- Holds the outer ring of a motor's rear bearing in its seat, so that the shaft has no end float.
- Bearing: 47 mm outside. The flat face of its outer ring runs from 38.4 to 45 mm diameter; the inner ring, up to 28.6 mm, turns.
- The seat's hub, 56 mm across, ends 0.2 mm short of that face.
- Three M4 x 25 screws come through the hub's shield from behind, at radius 28.5 and at 22.5, 157.5 and 270°. They reach 5.5 mm past the bearing's face. Nobody can reach this side once the motor is closed.
- It goes in together with the rotor, through a stator bore of 80 mm.
- A nut turns on the shaft 11.5 mm from the bearing's face. Next to the bearing the shaft is 26 mm across.
- Worst load: 330 N along the shaft, away from the seat. Up to 110 °C.
- 3,000 a year.

The screws can only be turned from outside, so the threads must be in this part. That makes it a plain ring with three tapped M4 holes, 4 mm thick: the screws fill the thread and stand 1.5 mm out, well short of the nut.

The 41 mm bore stays clear of the inner ring and of the seals, and leaves a band 2 mm wide on the outer ring's face. There 330 N presses with 330 / 270 mm² = 1.2 MPa. The screws are not evenly spaced: those at 22.5 and 157.5° take 119 N each, the one at 270° takes 91 N.

Tightening loads the ring far more, since it bridges the gap to the hub and the screws pull 6 mm outside the bearing's flat face. At the usual 3 N m an M4 screw of class 8.8 pulls with about 4 kN. Three of them would bend the ring with 3 x 4,000 x 6 / 2π = 11,460 N mm, which is 296 MPa in its section of 14.5 x 4 mm, and S235 yields at 235 MPa. So the screws are tightened to 1 N m only, with threadlocker. That gives about 1.25 kN each and 93 MPa in the ring, and is still ten times what the load takes from a screw.

Outside it measures 70 mm. This leaves 4.5 mm of metal beyond the threads and passes the stator's bore with 5 mm to spare all round, if it is held central. Loose on the shaft it can drop 7.5 mm and catch on the stator. So two M4 guide studs, 220 mm long, are screwed into it and led through the shield's screw holes before it enters the bore. They do not hold it up by themselves: the holes are 4.5 mm wide and 19.3 mm long, and at the stator's mouth, 173 mm further on, that play lets the ring sink 0.25 + 173 x 0.5 / 19.3 = 4.7 mm, and the studs' bending takes the rest of the 5 mm. So the ring is set central on the bearing's face and held there by a steady pull of about 30 N on the two studs, from behind the shield, until the bearing is in its seat. The studs also bring its threads to the screws, which then replace them.

A flat ring like this needs no die at 3,000 a year. It is cut by laser from S235, drilled and tapped in a jig, tumbled and zinc plated.

CAD program (OpenSCAD, mm):

```openscad
// Bearing retainer.

$fn = 96;

RETAINER_D = 70;
RETAINER_T = 4;
RETAINER_R = 28.5;
RETAINER_ANGLES = [22.5, 157.5, 270];
REAR_HOLE = 41;

eps = 0.01;

module ring(outside, bore, thickness) {
    linear_extrude(thickness)
        difference() {
            circle(d = outside);
            circle(d = bore);
        }
}

difference() {
    ring(RETAINER_D, REAR_HOLE, RETAINER_T);
    for (angle = RETAINER_ANGLES)
        rotate([0, 0, angle])
            translate([RETAINER_R, 0, -eps])
                cylinder(d = 4, h = RETAINER_T + 2 * eps);
}
```
